Rear half of a toy robot's forearm, which houses a dart launcher. Datum: forearm axis, v down from the elbow, x outward, h behind the parting plane; mm.
- Upper arm: 23 spigot enters the top; a 26.6 flange lies at v 1.8 to 3.6. An 8.35 sleeve crosses it at v 15, along h.
- Launcher plate: 56 disc, v 57.6 to 59.4, flats at x ±25.5. If a child holds the barrel, it brings 0.21 N m of twist, and a push or pull along the arm.
- Muzzle collar: 40.8 neck leaves at the bottom; 43.4 lip at v 89 to 90.5.
- Front half: 5 mm screw posts at (0, 15), tip h −13.2, and (±20, 82), tip h 1.2; 2.3 × 8 screws from behind.
- Hose: 3.5, outward at v 43, with a 6.6 collar inside from x 29.4 to 31.9.
- Handled by children indoors. 100,000 a year.

The launcher has to drop into an open half and be trapped by this one, so I make it a half barrel in ABS with 1.8 mm walls, moulded in a straight pull. It is 63 mm across, 68 mm over its side bosses, and about 93 mm long.

Ribs do the holding. Two hoops stand before and behind the launcher plate and take a push or pull on the barrel. Two keys beside its flats take the twist. A third hoop keeps the collar's lip against the end wall.

At v 15 a screw well reaches right across the parting, through the upper arm's sleeve, to the front half's post. One post thus closes the shells and keeps the forearm from turning on the arm. Two shorter wells close the lower end. Each overlaps the side wall and is braced by it, so neither needs a web.

Behind the hose's collar stand two angled ribs, so the hose can't be pushed in toward the gears. A groove and raised clasps dress the outside. At the groove's root, at v 12.5, only 0.75 mm of the wall is left. That is a sharp notch where a fall can crack the shell, so the groove must become shallower, in both halves: with its root at radius 26.5 instead of 26, 1.2 mm is left.

The part in FreeCAD (millimetres):

```python
"""Right forearm rear. Origin: on the forearm's axis at the elbow. X is outward, v runs along -Z and h along -Y."""

import math
import FreeCAD as App
import Part
from FreeCAD import Vector

X, Y, Z = Vector(1, 0, 0), Vector(0, 1, 0), Vector(0, 0, 1)
VIEW = (X, -Z, -Y)
DRAFT = 1.2
PIN_DRAFT = 0.7
CLEAR_D = 2.7
WELL_D, WELL_BOSS_D, WELL_FLOOR = 4.9, 7.8, 2.0
BOSS_D, BOSS_SPIGOT = 5.0, 1.2  # a screw boss enters the well opposite and so locates its half
HOSE_D = 3.5
HOSE_COLLAR = (6.6, 2.5)  # moulded on each end of a hose, behind the wall
HOSE_END_X = 29.4
SPIGOT_R = 11.5
ELBOW_POST = 15
ARM_WALL = 1.8
FOREARM_TOP = [(0, -3), (12.8, -3), (26, 8, 12), (31.5, 31, 60)]
FOREARM_PROFILE = [*FOREARM_TOP, (30.6, 57, 50), (27.8, 70, 3), (24.3, 74.5), (23.8, 97), (0, 97)]
FOREARM_END, FOREARM_GROOVE, FOREARM_STEP = 93, (26.9, 12.5), [(19.5, 3.2), (21.4, 3.35), (21.7, 4.7), (20.8, 4.7)]
FOREARM_SCREWS = [(0, ELBOW_POST, -13.2), (20, 82, 1.2), (-20, 82, 1.2)]  # x, v, joint
FOREARM_LINE = [(-15, 15), (-15, 41), (12, 46), (12, 69)]
SIDE_BOSS = (43, 20, 34)  # v, diameter, face
BULKHEAD = (57.6, 59.4)
BULKHEAD_R = 28
BULKHEAD_FLAT = 25.5
LAUNCHER_COLLAR_R = 20.4


def tan(degrees):
    return math.tan(math.radians(degrees))


def spot(view, u, v, h=0):
    return view[0] * u + view[1] * v + view[2] * h


def oblong(u0, u1, v0, v1):
    return [(u0, v0), (u1, v0), (u1, v1), (u0, v1)]


def shrunk(corners, inset):
    """The outline with every side moved inward by inset."""
    points = [Vector(*c[:2]) for c in corners]
    sides = [(b - a).normalize() for a, b in zip(points, points[1:] + points[:1])]
    hand = math.copysign(1, sum(a.cross(b).z for a, b in zip(points, points[1:] + points[:1])))
    out = []
    for k, corner in enumerate(corners):
        before, after = sides[k - 1], sides[k]
        point = points[k] + Z.cross(before + after) * (hand * inset / (1 + before.dot(after)))
        convex = math.copysign(1, hand * before.cross(after).z)
        out.append((point.x, point.y, max(corner[2] - convex * inset, 0.3) if corner[2:] and corner[2] else 0))
    return out


def stripe(line, width):
    """The outline of a strip along an open line."""
    points = [Vector(*p) for p in line]
    ways = [(b - a).normalize() for a, b in zip(points, points[1:])]
    steps = [Z.cross(a + b) * (width / 2 / (1 + a.dot(b))) for a, b in zip(ways[:1] + ways, ways + ways[-1:])]
    return [(p.x, p.y) for p in [*(p + s for p, s in zip(points, steps)), *(p - s for p, s in zip(points[::-1], steps[::-1]))]]


def outline(view, corners, h=0):
    """The closed wire of an outline at height h."""
    points = [Vector(*c[:2]) for c in corners]
    bends = []
    for k, corner in enumerate(corners):
        here, radius = points[k], corner[2] if corner[2:] else 0
        if not radius:
            bends.append((here,))
            continue
        back, on = (points[k - 1] - here).normalize(), (points[(k + 1) % len(points)] - here).normalize()
        half = math.acos(max(-1, min(1, back.dot(on)))) / 2
        reach = radius / math.tan(half)
        middle = (back + on).normalize() * (radius / math.sin(half) - radius)
        bends.append((here + back * reach, here + middle, here + on * reach))
    edges = []
    for bend, following in zip(bends, bends[1:] + bends[:1]):
        if len(bend) == 3:
            edges.append(Part.Arc(*(spot(view, p.x, p.y, h) for p in bend)).toShape())
        start, end = bend[-1], following[0]
        if (end - start).Length > 1e-6:
            edges.append(Part.makeLine(spot(view, start.x, start.y, h), spot(view, end.x, end.y, h)))
    return Part.Wire(edges)


def block(corners, h0, h1, inset=0, draft=DRAFT):
    """A drafted prism: it has its size at h0 and narrows toward h1 (widens, with a negative draft)."""
    levels = [(h0, inset), (h1, inset + abs(h1 - h0) * tan(draft))]
    return Part.makeLoft([outline(VIEW, shrunk(corners, i), h) for h, i in levels], True, True)


def rod(start, end, d, draft=0):
    """A round pin that is d across at its start and widens by draft toward its end."""
    way = end - start
    if draft:
        return Part.makeCone(d / 2, d / 2 + way.Length * tan(draft), way.Length, start, way)
    return Part.makeCylinder(d / 2, way.Length, start, way)


def peg(u, v, d, tip, root, draft=PIN_DRAFT):
    return rod(spot(VIEW, u, v, tip), spot(VIEW, u, v, root), d, draft)


def turned(profile, axis, at=Vector(0, 0, 0), inset=0):
    """A body of revolution from corners (radius, place along the axis); those at radius 0 stay on the axis."""
    corners = [(c[0] if was[0] else 0, *c[1:]) for was, c in zip(profile, shrunk(profile, inset))]
    body = Part.Face(outline((Y, axis, Y.cross(axis)), corners)).revolve(Vector(0, 0, 0), axis, 360)
    if body.Volume < 0:
        body.reverse()
    return body.translated(at)


def behind(h=0):
    """All that lies behind the parting plane of a half shell."""
    return block(oblong(-400, 400, -400, 400), h, h - 120, draft=0)


def well_boss(u, v, joint, root=60):
    """The tube that a screw goes down; joint is the height at which it meets the boss of the other half."""
    return peg(u, v, WELL_BOSS_D, joint - BOSS_SPIGOT, root)


def stub(u, v, root=1):
    """Stock for a post that reaches across the parting."""
    return peg(u, v, WELL_BOSS_D + 1.6, -25, root, 0)


def well(u, v, joint):
    return [peg(u, v, WELL_D, joint + WELL_FLOOR, 62), peg(u, v, CLEAR_D, joint - 1, joint + 3, 0),
            peg(u, v, BOSS_D + 0.2, joint, joint - 2, 4)]


def barrel(inset=0):
    return turned(FOREARM_PROFILE, -Z, inset=inset)


def hoop(radius, v0, v1):
    """A rib round the inside of a forearm."""
    return block(oblong(-33, 33, v0, v1), 0, 33, draft=-PIN_DRAFT).cut(rod(-Z * (v0 - 1), -Z * (v1 + 1), 2 * radius))


def collar_seat():
    """Two angles behind the hose's collar, so that the hose can't be pushed into the gears."""
    back, v, r = HOSE_END_X - 0.3, SIDE_BOSS[0], HOSE_COLLAR[0] / 2 + 0.25
    angle = [(back - 1.2, 2.2), (back, 2.2), (back, r), (33, r), (33, r + 1.4), (back - 1.2, r + 1.4)]
    return [block([(x, v + way * u) for x, u in angle], 0, 12, draft=-PIN_DRAFT) for way in (1, -1)]


def ends(wall):
    return block(oblong(-SIDE_BOSS[2], SIDE_BOSS[2], -0.5, FOREARM_END), -3, 40, wall)


def side_boss(wall):
    boss_v, boss_d = SIDE_BOSS[:2]
    return turned([(0, -36), (boss_d / 2 - 3, -36), (boss_d / 2, -32.5, 2), (boss_d / 2, 32.5, 2), (boss_d / 2 - 3, 36), (0, 36)],
                  X, -Z * boss_v, wall)


def forearm_half(standing, posts):
    """A half barrel with its side bosses, ring groove and clasps."""
    boss_v = SIDE_BOSS[0]
    radius, v = FOREARM_GROOVE
    groove = turned([(radius - 0.9, v), (radius + 1, v - 4), (radius + 1.5, v + 1.3)], -Z)
    clasps = [barrel(-0.5).common(block(plan, -2, top)) for plan, top in
              ((oblong(-2.6, 2.6, v - 5.5, v + 2.5), 35), (oblong(15, 33, v - 5.5, v + 2.5), 2.6), (oblong(-33, -15, v - 5.5, v + 2.5), 2.6))]
    plate = barrel(-0.9).common(block(oblong(22, 35, 24, 64), -2, 8))
    solid = barrel().cut(groove).fuse([side_boss(0), plate, turned(FOREARM_STEP, -Z), *clasps]).common(ends(0))
    room = barrel(ARM_WALL).fuse(side_boss(ARM_WALL)).common(ends(ARM_WALL))
    mouths = [rod(Z, -Z * 4, 2 * SPIGOT_R + 0.2), rod(-Z * (FOREARM_END - 3), -Z * 99, 2 * LAUNCHER_COLLAR_R + 0.3),
              rod(Vector(28, 0, -boss_v), Vector(38, 0, -boss_v), HOSE_D + 0.3)]
    solid = solid.fuse([stub(*post) for post in posts])
    return solid.cut(room.fuse([behind(), *mouths]).cut([*standing, *collar_seat()]))


def launcher_ribs():
    """The grooves that hold the bulkhead by its rim and flats, and the collar by its lip."""
    (back, front), lip = BULKHEAD, BULKHEAD_R - 2.6
    keys = [block(oblong(way * (BULKHEAD_FLAT + 0.25), way * 34, back - 0.9, front + 0.9), 0, 18, draft=-PIN_DRAFT) for way in (1, -1)]
    return [*keys, hoop(lip, back - 1.5, back - 0.42), hoop(lip, front + 0.42, front + 1.5), hoop(19.6, 87.2, 88.3)]


def forearm_rear(standing):
    half = forearm_half([*standing, *(well_boss(*screw) for screw in FOREARM_SCREWS)],
                        posts=[(x, v) for x, v, joint in FOREARM_SCREWS if joint < 0])
    line = block(stripe(FOREARM_LINE, 1), 15, 35, draft=0).cut(barrel(0.45))
    return half.cut([line, *(hole for screw in FOREARM_SCREWS for hole in well(*screw))])


result = forearm_rear(launcher_ribs()).removeSplitter()
Part.show(result)
```
